In each slot of a motor's stator two coils of different phases lie side by side, and this part must close the slot toward the rotor and keep the coils apart. The slot is 76.3 mm long, 13.4 deep at its middle from the slot side of its opening to its back and, measured at its flanks, widens from 7.0 mm near its 3.2 mm opening to 13.7 at its back; a 0.35 mm liner covers its wall, ends in two lips beside the opening and stands 2.5 mm proud at both ends. The coils leave a straight lane of about 3 mm along the slot's middle and 1.2 mm free above the lips; the part slides in endwise after winding, is then potted in epoxy, sees 155 °C, and is needed 72,000 times a year.

One constant section can do both jobs and slide in from the end, so the part is an extruded tee, cut to length. PPSU keeps its stiffness at 155 °C and extrudes in thin walls.

The head is 1 mm thick and spans the slot with 0.1 mm of play to the liner. It lies over both lips, so they can't lift and no wire can reach the opening.

The stem is 1 mm thick and stands in the lane between the coils. It leaves about 1 mm on each side, which lets the potting resin run down and bond coil and stem. It ends about 0.1 mm short of the liner at the slot's back, so the phases are parted over the full depth.

The length is 81.3 mm, equal to the liner's, so the separation continues past the iron at both ends. The corners of the section have small radii.

The part in build123d (millimetres):

```python
"""Slot wedge, drawn where it lies in the stator: z is the motor's axis, with z = 0 at the middle of the wedge's length, and x runs along the middle of a tooth beside the slot."""

import math
from build123d import *

TEETH = 12
SHEETS = 218
SHEET_T = 0.35
STACK_L = SHEETS * SHEET_T
TOOTH_W = 7.5
SLOT_IN = 27.5
SLOT_OUT = 40.5
LINER_T = 0.35
LINER_PROUD = 2.5
WEDGE_T, WEDGE_PLAY = 1, 0.1
LINER_L = STACK_L + 2 * LINER_PROUD


def polar(r, angle):
    return r * math.cos(math.radians(angle)), r * math.sin(math.radians(angle))


def slope(angle):
    return math.tan(math.radians(angle))


def rounded(corners):
    """A flat face through (x, y) or (x, y, radius) corners."""
    with BuildSketch() as outline:
        Polygon(*[c[:2] for c in corners], align=None)
        for c in corners:
            if len(c) > 2:
                fillet(outline.vertices().sort_by_distance((*c[:2], 0))[0], c[2])
    return outline.face()


TOOTH_PITCH = 360 / TEETH


def beside_middle(u, gap):
    """How far off the tooth's centre line a point at u lies that keeps that gap to the middle of the slot."""
    return u * slope(TOOTH_PITCH / 2) - gap / math.cos(math.radians(TOOTH_PITCH / 2))


def opposite(corners):
    """The same corners on the slot's other side, in reverse order."""
    return [(*polar(math.hypot(*c[:2]), TOOTH_PITCH - math.degrees(math.atan2(c[1], c[0]))), *c[2:]) for c in corners[::-1]]


WEDGE_FOOT, WEDGE_TIP = SLOT_IN + LINER_T + WEDGE_PLAY, SLOT_OUT - LINER_T - WEDGE_PLAY - 0.3

flank, top, middle = TOOTH_W / 2 + LINER_T + WEDGE_PLAY, WEDGE_FOOT + WEDGE_T, WEDGE_T / 2
side = [(WEDGE_FOOT, beside_middle(WEDGE_FOOT, middle)), (WEDGE_FOOT, flank, 0.5), (top, flank, 0.3), (top, beside_middle(top, middle), 0.3),
        (WEDGE_TIP, beside_middle(WEDGE_TIP, middle), 0.3)]
with BuildPart() as wedge:  # a tee: its head shuts the slot over both lips of the liner, its stem parts the two phases
    with BuildSketch():
        add(rounded(side + opposite(side)))
    extrude(amount=LINER_L / 2, both=True)

result = wedge.part
```
